- Covers the sawn top of an upright post on a toy car, where children's fingers reach it.
- The post is an aluminium bar of 22 x 8 mm with 0.6 mm edge radii. A groove 2.4 mm wide and 0.8 mm deep runs up the middle of each wide face and is open at the top.
- Measured from the centre of the post's end, two M3 threads lie at 7 mm to either side along the 22 mm width. They are 8 mm deep.
- No working load, only handling and the clamping of the screws.
- Dry indoor use, visible from above.
- Two posts a car, so 60,000 caps a year.

Nothing but screw clamping loads this piece, so a flat plate will do. I make it the post's own size, 22 x 8 mm, which covers the groove ends without an overhang to catch on.

Aluminium 5052-H32, 2 mm thick, is stamped: the holes are pierced first, then the outline is blanked. Both holes are 3.4 mm, for M3. That leaves 2.3 mm of metal to the long edges and to the ends, more than the sheet's thickness, so the edges hold their shape in the die. An M3 x 8 screw still has 6 mm in the post's thread.

The corners are rounded to 1 mm for fingers. The aluminium stays bare, and tumbling takes off the burr.

The part in FreeCAD (millimetres):

```python
"""Post cap."""

import FreeCAD as App
import Part
from FreeCAD import Vector

M3_CLEAR = 3.4
BEAM_W, BEAM_T, BEAM_X, BEAM_SCREWS = 22, 8, 137, 14
CAP_T = 2
BEAM_SCREW_X = (BEAM_X - BEAM_SCREWS / 2, BEAM_X + BEAM_SCREWS / 2)
BEAM_ENDS = [(x - BEAM_X, 0) for x in BEAM_SCREW_X]

cap = Part.makeBox(BEAM_W, BEAM_T, CAP_T, Vector(-BEAM_W / 2, -BEAM_T / 2, 0))
corners = [
    e for e in cap.Edges
    if e.BoundBox.ZLength > CAP_T / 2
]
cap = cap.makeFillet(CAP_T / 2, corners)
holes = [Part.makeCylinder(M3_CLEAR / 2, CAP_T, Vector(x, y, 0)) for x, y in BEAM_ENDS]

result = cap.cut(holes)
Part.show(result)
```
